A robot's head turns on this upright shaft, and the head's cables pass up through it in a bundle 16 mm across. Measured upward from the underside of the lower bearing, two 25 × 37 × 7 bearings lie at 0 to 7 and 34 to 41 mm, with a loose spacer between their inner rings. Below them a gear with a 25 mm bore and a keyway for a 3 mm key fills −30 to 0. On top sits a 4 mm yoke with its underside at 65 mm, a 22.2 mm centre hole, four M3 screws on a 29 mm circle and a 3 mm dowel on the same circle, midway between two screws and opposite the gear's keyway. A plastic neck cover with a 2.5 mm floor and a 37.3 mm hole is caught under the yoke. The head may be pushed sideways with 100 N at 228 mm, 63 mm off the axis. Each of 300 robots a year has one.

Cables fix the inside and bearings the outside: an 18 mm bore in a 25 mm journal. At the upper bearing the push gives 100 × 190 = 19 N m, which is only 17 MPa in that ring, so 6061-T6 serves and turns easily.

Everything stacks against one shoulder at 41 mm. A nut on an M25 × 1.5 thread at the lower end clamps gear, inner rings and spacer together, so no other part has to hold them along the axis. The wall is thin, so the key's seat is cut only 1.8 mm deep and leaves 1.7 mm.

The top is a 42 mm flange with a 37 mm land, 2.7 mm high. The land passes through the neck cover's hole, so that the yoke can sit metal to metal and not squeeze plastic. It stands 0.2 mm higher than the cover's floor is thick: with a land of only 2.5 mm, a floor moulded 0.1 mm too thick would be squeezed and hold the yoke off the land. The cover keeps the 0.2 mm as play. A 22 mm pilot centres the yoke. The dowel hole sets its angle, and four M3 threads hold it. The bore's ends are chamfered for the cables.

The model, in FreeCAD:

```python
"""Pan shaft. One nut clamps gear, inner rings and spacer against its shoulder.
z counts up from the floor: the underside of the lower bearing lies at z = 1023. The robot faces -y."""

import math
import FreeCAD as App
import Part
from FreeCAD import Vector

THIN = 2.5  # floor of the neck cover
COVER_PLAY = 0.2  # the land stands so much higher than that floor is thick
TILT_Z = 1120
BALL_FLOOR = -34.5
B6805 = (25, 37, 7, 28.8)
PIN_FIT = 0.03
KEY = (3, 16)
KEY_Z = 1008
KEY_SEAT = 1.8
PAN_END = 980
PAN_BORE = 18
PAN_TOP = 1064
NECK_FLANGE, NECK_LAND, NECK_PILOT, NECK_PCD, NECK_DOWEL = (42, 12), 37, 22, 29, (3, 10)
BALL_Z = TILT_Z + BALL_FLOOR
YOKE_T = 4


def sin(degrees):
    return math.sin(math.radians(degrees))


def cos(degrees):
    return math.cos(math.radians(degrees))


def tan(degrees):
    return math.tan(math.radians(degrees))


def polar(radius, angle):
    """A point in plan; angles count from straight ahead toward +x."""
    return radius * sin(angle), -radius * cos(angle)


def bolt_circle(diameter):
    return [polar(diameter / 2, a) for a in (45, 135, 225, 315)]


def turned(profile):
    """A round piece from (radius, z) points."""
    points = [Vector(r, 0, z) for r, z in profile]
    face = Part.Face(Part.makePolygon(points + points[:1]))
    return face.revolve(Vector(0, 0, 0), Vector(0, 0, 1), 360)


def tapped_hole(d, thread, drilled, drill):
    """A blind thread that goes down from z = 0, with the drill's point and a countersink."""
    return turned([(d / 2 + 0.3, 0), (d / 2, -0.3), (d / 2, -thread), (drill / 2, -thread), (drill / 2, -drilled), (0, -drilled - drill / 2 / tan(59)), (0, 0)])


YOKE_Z, NECK_THREAD, DOWEL_AT, DOWEL_DEPTH = BALL_Z + THIN, (3, 8, 10, 2.5), (-NECK_PCD / 2, 0), 8
KEY_X = B6805[0] / 2 - KEY_SEAT


def pan_shaft_profiles():
    r, shoulder, flange, bore = B6805[0] / 2 - 0.01, B6805[3] / 2 - 0.15, NECK_FLANGE[0] / 2, PAN_BORE / 2
    under, ledge, top = BALL_Z - NECK_FLANGE[1], BALL_Z - COVER_PLAY, YOKE_Z + YOKE_T - 0.5
    outside = [(r - 1, PAN_END), (r, PAN_END + 1), (r, PAN_TOP), (shoulder, PAN_TOP), (shoulder, under), (flange, under), (flange, ledge),
               (NECK_LAND / 2, ledge), (NECK_LAND / 2, YOKE_Z), (NECK_PILOT / 2, YOKE_Z), (NECK_PILOT / 2, top - 0.5), (NECK_PILOT / 2 - 0.5, top)]
    return outside, [(bore + 0.6, PAN_END), (bore, PAN_END + 0.6), (bore, top - 0.6), (bore + 0.6, top)]


def key_seat():
    """The round-ended pocket for the key, open toward +x."""
    w, h = KEY[0] / 2, (KEY[1] - KEY[0]) / 2
    a, b = Vector(KEY_X, -w, KEY_Z - h), Vector(KEY_X, -w, KEY_Z + h)
    c, d = Vector(KEY_X, w, KEY_Z + h), Vector(KEY_X, w, KEY_Z - h)
    wire = Part.Wire([
        Part.LineSegment(a, b).toShape(),
        Part.Arc(b, Vector(KEY_X, 0, KEY_Z + h + w), c).toShape(),
        Part.LineSegment(c, d).toShape(),
        Part.Arc(d, Vector(KEY_X, 0, KEY_Z - h - w), a).toShape(),
    ])
    return Part.Face(wire).extrude(Vector(KEY[0], 0, 0))


outside, inside = pan_shaft_profiles()
shaft = turned(outside + inside[::-1])
shaft = shaft.cut(key_seat())
for x, y in bolt_circle(NECK_PCD):
    shaft = shaft.cut(tapped_hole(*NECK_THREAD).translated(Vector(x, y, YOKE_Z)))
shaft = shaft.cut(Part.makeCylinder((NECK_DOWEL[0] - PIN_FIT) / 2, 2 * DOWEL_DEPTH, Vector(*DOWEL_AT, YOKE_Z - DOWEL_DEPTH)))

result = shaft
Part.show(result)
```
